Each of the six posts of a tyre handling rig needs a foot on a concrete floor.

- The post is a 120 mm square aluminium section. Its end has four M8 threads, 24 mm deep, on an 80 mm square about its axis, which is the datum.
- At four of the posts, two 40 mm rails leave adjacent faces, within the post's width. Their undersides are 35 mm above the floor.
- The floor takes M12 concrete anchors and is uneven by a few millimetres. The post must be levelled with a spanner after it has been stood up.
- Load: 2.5 kN down (a third of the rig's weight), or 2.5 kN up.
- Dry factory hall with talc dust.
- 12 a year.

The foot has to join the post, level it and anchor it, all under rails that start 35 mm up. A flat plate does this without welding: S235, 300 mm square and 25 mm thick, laser-cut, drilled and powder-coated.

The post's four M8 screws come from below, in countersinks, so the underside stays flat. A 45 mm screw leaves 20 mm in the post's thread.

Four M12 threads on 190 × 240 mm take jack screws. They lie outside the rails' path, and the thickness gives them 25 mm of thread, so no nuts are welded on. Four 14 mm anchor holes sit near the corners on a 260 mm square, clear of the jack nuts.

Bending is slight. With 2.5 kN up, two anchors pull 1,250 N at 70 mm from the post's face: 88 N m over 31,250 mm³, or 3 MPa. Thread length sets the thickness, not strength.

The model, in CadQuery:

```python
"""Foot plate."""

import cadquery as cq

CLEAR = {4: 4.5, 5: 5.5, 6: 6.6, 8: 9, 10: 11, 12: 13.5}  # ISO 273 medium
SINK_D = 18  # countersink for ISO 10642 M8
CELL = 40
FOOT, FOOT_T, FOOT_R = 300, 25, 6
JACK_GRID, ANCHOR_GRID, ANCHOR_D = (190, 240), (260, 260), 14

foot = (
    cq.Workplane("XY")
    .rect(FOOT, FOOT)
    .extrude(FOOT_T)
    .edges("|Z")
    .fillet(FOOT_R)
    .faces(">Z")
    .workplane(origin=(0, 0, 0))
    .rarray(*ANCHOR_GRID, 2, 2)
    .hole(ANCHOR_D)
    .faces(">Z")
    .workplane(origin=(0, 0, 0))
    .rarray(*JACK_GRID, 2, 2)
    .hole(12)
    .faces("<Z")
    .workplane(origin=(0, 0, 0))
    .rarray(2 * CELL, 2 * CELL, 2, 2)
    .cskHole(CLEAR[8], SINK_D, 90)
)

result = foot
```
